- Links one leg of a robot's pedestal to a levelling castor.
- Datum: the castor's centre, at the top of its mounting plate; x points outward.
- Castor: plate 100 x 100 mm and 6 mm thick, four 9 mm holes at 75 x 75 mm, for M8 bolts. Its jack stands 23 mm outward of the datum.
- Leg: steel plate, 12 mm thick, on edge along x. It crosses the datum and ends at x = 40 mm. The two are joined for good.
- Load: up to 900 N upward from the jack, when a hard stop rocks the whole weight onto one leg.
- Wet floors and cleaning; coated with the pedestal.
- 12,000 a year.

The castor's plate sets the outline, 100 mm square with four 9 mm holes at 75 mm, and it is laser-cut from S235, which welds to the leg.

Strength would allow a thin plate. The jack stands 23 mm out, so the outer two bolt places take about 81% of the 900 N. Each bends its quarter of the plate about the leg's face by 365 N × 31.5 mm, which is about 10 MPa at 12 mm. The plate is 12 mm thick all the same: it is cut from the same sheet as the leg, and stays flat under the castor when the long fillets are welded.

The leg stops 10 mm short of the outer edge, which leaves a ledge for the weld round its tip. The corners have a 6 mm radius, for shins and for the coating.

The part in CadQuery (millimetres):

```python
"""Leg plate."""

import cadquery as cq

LEG_T = 12
PAD_W = 100
PAD_PITCH = 75
PAD_HOLE = 9

result = (
    cq.Workplane("XY")
    .rect(PAD_W, PAD_W)
    .extrude(LEG_T)
    .edges("|Z")
    .fillet(6)
    .faces(">Z")
    .workplane()
    .rarray(PAD_PITCH, PAD_PITCH, 2, 2)
    .hole(PAD_HOLE)
)
```
